A welding robot of 161 kg stands on a box-shaped pedestal, and this is the wall that closes each of its two ends. Measured from the deck and the pedestal's vertical axis, the underside of the top plate is at 310 mm and its end edge at 188 mm. The two side walls have their inner faces 187.3 mm either side of the axis. All of them are steel and are welded to this wall, as is the deck; the top is milled flat once the walls are on. In a hard stop the robot tips toward one end and puts about 6 kN up or down into the wall. A coil of hose inside needs everything within 150 mm of the axis. We need 240 a year, for a dusty workshop.

The wall has to fill a gap 374.6 mm wide and 310 mm high and weld to steel on all four sides, so it is a plain rectangle of S235, cut by laser. The corners stay square to meet the neighbours along their full length.

Strength doesn't set the thickness: 6,000 N on 374.6 × 12.7 mm is 1.3 MPa. I choose 12.7 mm plate because it pulls out of shape less in welding and holds still while the top is milled. With its outer face flush with the top's edge, its inner face is 175.3 mm from the axis, clear of the coil.

It needs no holes or bends. Paint goes on after welding, so that the joints are covered too.

The part in FreeCAD (millimetres):

```python
"""Pedestal end, drawn lying flat: x runs across the pedestal, y up and z inward.

The origin is the middle of the outer face, 155 mm above the deck and 188 mm from the pedestal's axis. DECK_Z and MOUNT_Z are heights above the floor.
"""

import FreeCAD as App
import Part
from FreeCAD import Vector

DECK_Z = 180
MOUNT_Z = 508
PLATE_T = 12.7
PEDESTAL_TOP_T = 18
PEDESTAL_W = 400
PEDESTAL_H = MOUNT_Z - DECK_Z - PEDESTAL_TOP_T

length = PEDESTAL_W - 2 * PLATE_T
width = PEDESTAL_H
thickness = PLATE_T

result = Part.makeBox(length, width, thickness, Vector(-length / 2, -width / 2, 0))
Part.show(result)
```
